- Fixed rail in a patrol robot, one on each rear tower post. A panel with the fire extinguisher is screwed to the pair and must come off through the service doorway.
- Datum: the tower's midline, and mid-height of the panel.
- Post centre at 95 mm, 30 mm wide, with a slot for M5 nuts.
- Panel edge at 84 mm; its 4.5 mm holes are at 78 mm, 105 above and below the datum.
- The doorway is open to 86 mm from the midline.
- With the panel off, the battery is drawn out past the rails; its side passes at 70 mm.
- Worst pull: 300 N aft on each rail.
- Indoors. 200 a year.

The posts' slots lie outside the doorway, so a driver can't reach a screw in them squarely. The rail moves the joint inward: it is fixed to the post for good at 95 mm, and offers a thread at 78 mm that faces the opening.

A flat strip does this, 38 mm wide and 240 long. It runs from 72 mm, 2 mm clear of the battery, to the post's outer edge at 110. The M5 heads end at about 90 mm, so the panel's edge at 84 lies flat beside them.

I choose S235, 4 mm thick, because the M4 threads are used at every bottle change and steel wears better than aluminium. Each thread takes 150 N at a lever of 17 mm. Over the 25 mm or so of strip that is left beside the M5 hole, that is about 38 MPa.

The holes are symmetrical about mid-height, so the same piece, turned half round, serves the other post.

The part in build123d (millimetres):

```python
"""Bottle rail. x runs from the tower's middle, and y from the rail's."""

from build123d import *

POST = 30
POST_X = 95
PANEL_EDGE = 15
BOTTLE_PANEL_Z = (190, 430)
RAIL_T = 4
RAIL_INNER = 72
BOTTLE_PANEL_X = 78
CLEAR = {3: 3.4, 4: 4.5, 5: 5.5, 6: 6.6, 8: 9}
Z = Vector(0, 0, 1)
STAND, CUT, SIDES = (Align.CENTER, Align.CENTER, Align.MIN), Mode.SUBTRACT, (-1, 1)


def at(point, way=Z, x=None):
    """A place whose z points along way."""
    return Plane(tuple(point), x_dir=x, z_dir=way).location


def rod(points, way, d, length, mode=Mode.ADD):
    with Locations(*[at(p, way) for p in points]):
        Cylinder(d / 2, length, align=STAND, mode=mode)


def drill(points, way, d, depth):
    rod(points, way, d, depth, CUT)


outer, length = POST_X + POST / 2, BOTTLE_PANEL_Z[1] - BOTTLE_PANEL_Z[0]
with BuildPart() as rail:
    with BuildSketch():
        with Locations(((RAIL_INNER + outer) / 2, 0)):
            RectangleRounded(outer - RAIL_INNER, length, 5)
    extrude(amount=RAIL_T)
    for x, d in ((POST_X, CLEAR[5]), (BOTTLE_PANEL_X, 4)):
        drill([(x, s * (length / 2 - PANEL_EDGE), 0) for s in SIDES], Z, d, RAIL_T)

result = rail.part
```
